A vacuum pump's overhanging rotor is carried and driven by this shaft at 56,000 rpm, in two 10 × 26 × 8 mm bearings whose inner rings (15 mm outside) face each other 48.55 mm apart. Taking the lower bearing's upper face as zero, a motor rotor with a 13 mm bore is shrunk on from 9.6 to 33.6 mm, a cup with a 9.99 mm bore and a 4 mm floor is pressed on against the upper bearing, and the pump rotor's 9 mm bore reaches from 60.55 to 84.55. An M8 × 1 nut, 10 mm high, clamps each end, the upper one at 10 Nm for about 7 kN, and the shaft must be held from its other end meanwhile; a cover leaves room down to −19.4 mm, and 1,000 shafts are needed a year.

Bearings at this speed need round, hard seats, so the shaft is turned from 420 stainless steel, hardened and ground. Its thickest part is 15 mm, the same as the inner rings, which gives the upper bearing a full shoulder and stops the motor rotor at 33.6 mm.

The journals are 10.007 mm, a light press in the rings; the upper one runs on to carry the cup. The motor's seat is 13.026 mm for its shrink fit. Through the pump rotor the shaft is only 8.97 mm, so that the cup alone centres the rotor. Undercuts 0.2 mm deep at the shoulders let the grinding wheel run out.

The smallest solid sections are the two threads' reliefs, 6.5 mm across. The upper one carries 7,000 N / 33.2 mm² = 211 MPa, easy for hardened steel. Each end has a 4 mm hexagon socket, 5 mm deep, for a key that holds the shaft, with a centre cone at its mouth for grinding.

The model, in OpenSCAD:

```openscad
// Shaft.

$fn = 96;

SLIP = 0.05;
EDGE = 0.5;
DRILL_POINT = 0.18;
RELIEF_W = 2;  // thread run-outs
RELIEF_H = 0.75;
LOWER_SEAT_Z = 18;
UPPER_SEAT_Z = 77;
BEARING_BORE = 10;
BEARING_W = 8;
INNER_RING_D = 15;
MOUNT_T = 3;
MOUNT_POCKET_H = 10;
SHIM_T = 1.95;  // a shim ring under the upper bearing's outer ring
PRELOAD_H = 1.4;  // a wave washer above the lower bearing's outer ring; it pulls the shaft and the upper bearing down
WEAR_SHIM_T = 0.2;
LOWER_MOUNT_Z = LOWER_SEAT_Z - MOUNT_T;
UPPER_MOUNT_Z = UPPER_SEAT_Z + MOUNT_T;
SHAFT_Z = LOWER_MOUNT_Z + MOUNT_POCKET_H - WEAR_SHIM_T - PRELOAD_H;  // the shaft's lower shoulder
SHIM_Z = UPPER_MOUNT_Z - MOUNT_POCKET_H;
CUP_Z = SHIM_Z + SHIM_T + BEARING_W;
MOTOR_Z = 45;
ARMATURE_L = 24;
MOTOR_SEAT_D = 13;
ROTOR_BORE = 9;
SHANK_PLAY = 0.03;
CUP_FLOOR = 4;
ARMATURE_FIT = 0.026;
JOURNAL_FIT = 0.007;
UNDERCUT_W = 1.1;
UNDERCUT_H = 0.2;
CENTRE_H = 4.6;
KEY_AF = 4;  // a hexagon socket in each end holds the shaft while the other end's nut is tightened
KEY_DEPTH = 5;
KEY_PILOT = 7;
NUT_M = 8;
NUT_H = 10;
ROTOR_Z = CUP_Z + CUP_FLOOR;
WEB_H = 24;

SPAN = CUP_Z - BEARING_W - SHAFT_Z;  // from the shaft's lower shoulder to the upper one
NOSE_Z = ROTOR_Z - SHAFT_Z;          // and to the rotor
MOTOR_STOP_Z = MOTOR_Z + ARMATURE_L / 2 - SHAFT_Z;
WEB_TOP = NOSE_Z + WEB_H;
JOURNAL_D = BEARING_BORE + JOURNAL_FIT;
JOURNAL_L = BEARING_W - EDGE;
SHAFT_ENDS = [  // tip, shoulder
    [-BEARING_W - NUT_H - EDGE, -JOURNAL_L],
    [WEB_TOP + NUT_H + EDGE, WEB_TOP - RELIEF_W]
];
SHAFT_SEATS = [  // ground: diameter, from, to
    [JOURNAL_D, -JOURNAL_L, -UNDERCUT_W],
    [MOTOR_SEAT_D + ARMATURE_FIT, 0, MOTOR_STOP_Z - UNDERCUT_W],
    [JOURNAL_D, SPAN + UNDERCUT_W, NOSE_Z],
    [ROTOR_BORE - SHANK_PLAY, NOSE_Z + UNDERCUT_W, WEB_TOP - RELIEF_W]
];

// Outline of a male thread from its chamfered tip to the relief at its shoulder.
function threaded_end(m, tip, shoulder) =
    let (way = shoulder > tip ? 1 : -1,
         root = m / 2 - RELIEF_H,
         relief = shoulder - way * RELIEF_W)
    [[root, tip], [m / 2, tip + way * RELIEF_H], [m / 2, relief], [root, relief], [root, shoulder]];

// Half outline of a ground seat, with a lead-in, and an undercut at its shoulder.
module seat(d, start, end) {
    r = d / 2;
    neck = r - UNDERCUT_H;
    way = end < SPAN ? 1 : -1;
    lead = way > 0 ? start : end;
    stop = way > 0 ? end : start;
    shoulder = stop + way * UNDERCUT_W;
    polygon([[0, lead], [neck, lead], [r, lead + way * EDGE], [r, stop],
             [neck, stop], [neck, shoulder], [0, shoulder]]);
}

// Half outline of a threaded end with its centre hole.
module shaft_end(tip, shoulder) {
    way = tip < 0 ? 1 : -1;
    pilot = KEY_AF / 2;
    cone = tan(30);
    centre_hole = [[0, KEY_PILOT + DRILL_POINT * KEY_AF], [pilot, KEY_PILOT],
                   [pilot, CENTRE_H - pilot / cone], [CENTRE_H * cone, 0]];
    polygon(concat([for (p = centre_hole) [p[0], tip + way * p[1]]],
                   threaded_end(NUT_M, tip, shoulder),
                   [[0, shoulder]]));
}

module key_socket(tip) {
    translate([0, 0, tip < 0 ? tip : tip - KEY_DEPTH])
        cylinder(h = KEY_DEPTH, r = (KEY_AF + SLIP) / 2 / cos(30), $fn = 6);
}

difference() {
    rotate_extrude()
        union() {
            translate([0, MOTOR_STOP_Z])
                square([INNER_RING_D / 2, SPAN - MOTOR_STOP_Z]);
            for (s = SHAFT_SEATS)
                seat(s[0], s[1], s[2]);
            for (e = SHAFT_ENDS)
                shaft_end(e[0], e[1]);
        }
    for (e = SHAFT_ENDS)
        key_socket(e[0]);
}
```
